The cup tray of a laboratory sampler is lifted off for cleaning many times a week and must return to the same angle. This part joins it to its drive shaft.

Heights are from the top face of the shaft's bearing, which carries the weight.

- Shaft: 7.96 mm, ends 12 mm up; it may be cross-drilled.
- Tray underside: 22 mm up, flat to 50 mm radius; ABS sheet 2.5 mm thick.
- Tray holes: 20 mm in the centre, 4.2 mm at 20 mm radius.
- A knob fixed on the tray has a 12 mm bore, from 24.5 to 46.5 mm up.
- Drive torque: 0.3 N m to step the tray, 5 N m or more if the tray jams. The tray steps 9° at a time.
- No tool may be needed to lift the tray. Serum may drip here.
- Quantity: 150 a year.

Weight, centring and angle each get their own surface. The foot stands on the bearing face. A 60 mm flange, 8 mm thick, carries the tray 22 mm up and keeps it from rocking. A 19.8 mm pilot centres it in the 20 mm hole; at 2.1 mm high it stays below the tray's top face.

The angle comes from a 4 mm hole at 20 mm radius for a pressed dowel. At 0.3 N m the dowel carries only 15 N. If the tray jams, 5 N m or more puts at least 250 N on it. A 4 mm steel dowel takes thousands of newtons, so the edge of the tray's hole gives first, at about 400 N. That is 8 N m, which a jam can reach, and a tray with a widened hole no longer returns to the same angle. After a jam, check the hole and replace the tray if it has widened. Above the pilot, an 11.8 mm spindle runs up through the knob, so the tray is guided before it meets the dowel.

All of this is round about one axis, so it is turned from aluminium bar, which stands up to drips. The 8 mm bore is 16 mm deep and leaves 4 mm over the shaft's end, so the weight stays on the foot. A 3 mm cross hole takes a spring pin through hub and shaft.

The part in build123d (millimetres):

```python
"""Tray hub. The tray drops over its spindle, onto the pilot and the dowel, and lifts off again by its knob.
The top face of the shaft's bearing lies at z = 155."""

import math
from build123d import *

EDGE = 0.5  # lead-in chamfers
SPINDLE_D = 12
TRAY_SEAT = 177
TRAY_T = 2.5
KNOB_H = 22
KEY_R = 20
COLUMN_TOP = 153
AXES = {"x": (1, 0, 0), "y": (0, 1, 0), "z": (0, 0, 1)}
CUT = Mode.SUBTRACT


def discs(d, *centres):
    with BuildSketch() as sketch:
        with Locations(*(centres or [(0, 0)])):
            Circle(d / 2)
    return sketch.sketch


def outline(*corners):
    """A closed outline through (u, v) or (u, v, radius)."""
    points, ends = [Vector(*c[:2]) for c in corners], []
    with BuildSketch() as sketch:
        with BuildLine():
            for k, (p, c) in enumerate(zip(points, corners)):
                a, b, r = (points[k - 1] - p).normalized(), (points[(k + 1) % len(points)] - p).normalized(), c[2] if len(c) > 2 else 0
                half = math.radians(a.get_angle(b)) / 2
                ends.append((p + a * (r / math.tan(half)), p + b * (r / math.tan(half))))
                if r:
                    ThreePointArc(ends[-1][0], p + (a + b).normalized() * (r / math.sin(half) - r), ends[-1][1])
            for (_, a), (b, _) in zip(ends, ends[1:] + ends[:1]):
                if (b - a).length > 1e-6:
                    Line(a, b)
        make_face()
    return sketch.sketch


def pad(axis, a, b, *sketches, mode=Mode.ADD):
    plane = {"x": Plane.YZ.offset(min(a, b)), "y": Plane.XZ.offset(-min(a, b)), "z": Plane.XY.offset(min(a, b))}[axis]
    for sketch in sketches:
        extrude(plane * sketch, amount=abs(b - a), dir=AXES[axis], mode=mode)


def pocket(axis, a, b, *sketches):
    pad(axis, a, b, *sketches, mode=CUT)


def holes(axis, a, b, d, *centres):
    pocket(axis, a, b, discs(d, *centres))


def turned(*corners, mode=Mode.ADD):
    revolve(Plane.XZ * outline(*corners), Axis.Z, mode=mode)


def stepped(z, *steps, bore=0, edge=EDGE):
    """A round body along z from z: (diameter, up to z) for each step, its ends and its bore chamfered."""
    rim = []
    for d, end in steps:
        rim += [(d / 2, z), (d / 2, end)]
        z = end
    (r0, z0), (r1, z1), r = rim[0], rim[-1], bore / 2
    if edge:
        rim = [(r0 - edge, z0), (r0, z0 + edge), *rim[1:-1], (r1, z1 - edge), (r1 - edge, z1)]
    lead = 0.3 if bore and edge and min(r0, r1) - r > 1.5 else 0
    turned(*rim, *([(r + lead, z1), (r, z1 - lead), (r, z0 + lead), (r + lead, z0)] if lead else [(r, z1), (r, z0)]))


top = TRAY_SEAT + TRAY_T + KNOB_H
with BuildPart() as hub:
    stepped(COLUMN_TOP + 2, (20, 169), (60, TRAY_SEAT), (19.8, TRAY_SEAT + TRAY_T - 0.4), (SPINDLE_D - 0.2, top))
    holes("z", COLUMN_TOP + 2, 171, 8)
    holes("z", top - 3, top, 5)
    holes("y", -11, 11, 3, (0, 161))
    holes("z", 169, TRAY_SEAT, 4, (KEY_R, 0))

result = hub.part
```
